One C13 mains outlet needs a housing; ten stand side by side at 30 mm pitch in an aluminium rail.

Datum: centre of the front, flush with the rail's. Rail lips end at y ±18.25, 1.45 thick. The groove behind reaches y ±20.25 and depth 3.3, or 4.7 outside y ±18.35. Further back, y ±17.35 is clear to depth 20, then y ±15.

The plug needs a keyed recess 22.2 x 30.4, 18 deep. A separate boss stands in it for good; its foot, 18.2 x 25.4, fills depths 18 to 19.6. Three contacts sit in the boss's 7.5 x 5.8 chambers at (-2, ±7) and (2, 0), with their backs at 18.6. Tails, 0.7 x 4.8, run back at (-6.65, ±7) and (6.65, 0).

Neighbours leave 2.2 mm free behind the edges of their 1.6 mm faces.

Loads: 60 N in, 50 out, 100 up or down. Self-extinguishing; 200,000 a year.

At 200,000 a year the housing should leave a plain two-part mould, so the well, seat and tail slots all run front to back and no slides are needed. PC V0 holds the contacts firmly when they warm up.

The face is 29.8 mm wide. Tongues 39.9 mm high run in the grooves, and their ridges hook into the deeper outer channels, so a tug on the cord reaches both walls. A 2 mm lap closes the left seam under the neighbour's face.

The well has 1.6 mm walls and 0.5 degrees of draft. Its floor has a seat 1.6 mm deep that fits the boss's foot with 0.1 mm of play. The foot is welded there all round, and the 1.6 mm floor behind gives the welding horn a flat to bear on.

Three pads, 1 mm high, rise from the seat into the boss's chambers. They press the contacts forward without play. Slots of 1.2 x 5.2 mm let the tails out.

The part in FreeCAD (millimetres):

```python
"""Outlet. The module's face and its well, whose floor carries the contacts and the nose."""

import math

import FreeCAD as App
import Part
from FreeCAD import Vector

HEIGHT = 43.5
OPENING = 36.5
WALL = 1.5
RIDGE_T = 1.3
RIDGE_H = 1.4
OUTLET_W = 30
SKIN, PLAY, SLIDE, GAP, SEAM, DRAFT = 1.6, 0.2, 0.3, 0.2, 0.4, 0.5
RIB = 1.2
ROOT_R = 0.4
LAP = 2
STAGGER = 1.2
TONGUE_LEAD = 0.6
PLATE_T, FACE_H, TONGUE_H = 2 * SKIN, OPENING - 2 * SLIDE, HEIGHT - 2 * (WALL + SLIDE)
POCKET_H = FACE_H - 2 * SKIN
LAP_H = POCKET_H - PLAY
BOSS = (15.8, 23, 5, 3)
WELL = (22.2, 30.4, 7, 5.5)
WELL_DEPTH = 18
PIN_SPAN = 14
EARTH_OFF = 4
POLES = {"line": (-EARTH_OFF / 2, -PIN_SPAN / 2), "earth": (EARTH_OFF / 2, 0), "neutral": (-EARTH_OFF / 2, PIN_SPAN / 2)}
OUTLET_BACK = WELL_DEPTH + SKIN
FOOT, FOOT_PLAY = 1.2, 0.1  # rim of the nose, and its play in the seat
CHAMBER = (7.5, 5.8)
PAD_H = 1
TAIL_SLOT = (1.2, 5.2)
TAIL_X = 4.65
TAILS = [(x + math.copysign(TAIL_X, x), y) for x, y in POLES.values()]

X, Z = Vector(1, 0, 0), Vector(0, 0, 1)


def coupler(width, height, bevel, radius, grow=0, z=0):
    """Outline of an IEC 60320 coupler, with its two key bevels toward +x."""
    small = radius / 2
    inset = bevel + small * math.tan(math.pi / 8)
    # Growing the outline keeps the centres of its corners
    corners = [
        (width / 2 - small, height / 2 - inset, small, 0, 45),
        (width / 2 - inset, height / 2 - small, small, 45, 90),
        (radius - width / 2, height / 2 - radius, radius, 90, 180),
        (radius - width / 2, radius - height / 2, radius, 180, 270),
        (width / 2 - inset, small - height / 2, small, 270, 315),
        (width / 2 - small, inset - height / 2, small, 315, 360),
    ]
    arcs = [Part.makeCircle(r + grow, Vector(x, y, z), Z, start, end) for x, y, r, start, end in corners]
    edges = []
    for arc, following in zip(arcs, arcs[1:] + arcs[:1]):
        edges += [arc, Part.makeLine(arc.Vertexes[-1].Point, following.Vertexes[0].Point)]
    return edges


def drafted_coupler(section, grow, z, depth):
    """Solid that narrows downward from a coupler's outline at z."""
    top = coupler(*section, grow=grow, z=z)
    bottom = coupler(*section, grow=grow - depth * math.tan(math.radians(DRAFT)), z=z - depth)
    faces = [Part.Face(Part.Wire(top)), Part.Face(Part.Wire(bottom))]
    for upper, lower in zip(top, bottom):
        a, b = [v.Point for v in upper.Vertexes]
        c, d = [v.Point for v in lower.Vertexes]
        if isinstance(upper.Curve, Part.Circle):
            sweep = math.degrees(upper.LastParameter - upper.FirstParameter)
            faces.append(Part.makeLine(a, c).revolve(upper.Curve.Center, Z, sweep))
        else:
            faces.append(Part.Face(Part.makePolygon([a, b, d, c, a])))
    return Part.Solid(Part.Shell(faces))


def edges_along(shape, axis):
    found = []
    for e in shape.Edges:
        run = e.Vertexes[-1].Point - e.Vertexes[0].Point
        if run.cross(axis).Length < 1e-6:
            found.append(e)
    return found


def tongues(width):
    # Ride in the grooves, hook behind their beads and reach under the right-hand neighbour's face
    length, thick, depth = width - GAP, (TONGUE_H - POCKET_H) / 2, SKIN + RIDGE_H
    strips = []
    for y in (-TONGUE_H / 2, POCKET_H / 2):
        strip = Part.makeBox(length, thick, depth, Vector(STAGGER - length / 2, y, -SKIN - depth))
        strips.append(strip.makeFillet(TONGUE_LEAD, edges_along(strip, Z)))
    hollow_h = TONGUE_H - 2 * RIDGE_T
    hollow = Part.makeBox(
        2 * width, hollow_h, 2 * RIDGE_H, Vector(-width, -hollow_h / 2, -PLATE_T - 2 * RIDGE_H)
    )
    hollow = hollow.makeFillet(ROOT_R, edges_along(hollow, X))
    return [strip.cut(hollow) for strip in strips]


def lap(width):
    # Reaches under the left-hand neighbour's face and shuts the seam
    return Part.makeBox(
        LAP + RIB, LAP_H, RIB, Vector(-(width - GAP) / 2 - LAP, -LAP_H / 2, -SKIN - RIB)
    )


def face_plate(width):
    """A module's face, between the lips."""
    plate = Part.makeBox(width - GAP, FACE_H, SKIN, Vector(-(width - GAP) / 2, -FACE_H / 2, -SKIN))
    return plate.makeChamfer(SEAM, [e for e in plate.Edges if abs(e.CenterOfMass.z) < 1e-6])


def contact_pads():
    # Each plugs a chamber, seats its contact and lengthens the creepage between poles
    a, b = (size / 2 - PLAY for size in CHAMBER)
    inset = PAD_H * math.tan(math.radians(2))
    pad = Part.makeWedge(
        -a, 0, -b, inset - b, inset - a, a, PAD_H, b, b - inset, a - inset
    ).rotated(Vector(0, 0, 0), X, 90)
    return [pad.translated(Vector(x, y, -OUTLET_BACK)) for x, y in POLES.values()]


outlet = face_plate(OUTLET_W).multiFuse(tongues(OUTLET_W) + [lap(OUTLET_W)])
outlet = outlet.fuse(drafted_coupler(WELL, SKIN, -SKIN, OUTLET_BACK - SKIN))
outlet = outlet.cut(drafted_coupler(WELL, 0, 0, WELL_DEPTH)).removeSplitter()
outlet = outlet.makeFillet(
    ROOT_R, [e for e in outlet.Edges if abs(e.CenterOfMass.z + WELL_DEPTH) < 0.1]
)

# A seat sunk in the floor locates the nose; the contacts' tails pass through it
outlet = outlet.fuse(drafted_coupler(BOSS, FOOT + SKIN, -OUTLET_BACK, SKIN))
seat = Part.Face(Part.Wire(coupler(*BOSS, grow=FOOT + FOOT_PLAY, z=-OUTLET_BACK)))
outlet = outlet.cut(seat.extrude(Vector(0, 0, SKIN)))
outlet = outlet.multiFuse(contact_pads())
for x, y in TAILS:
    corner = Vector(x - TAIL_SLOT[0] / 2, y - TAIL_SLOT[1] / 2, -OUTLET_BACK - SKIN)
    outlet = outlet.cut(Part.makeBox(*TAIL_SLOT, SKIN, corner))

result = outlet.removeSplitter()
Part.show(result)
```
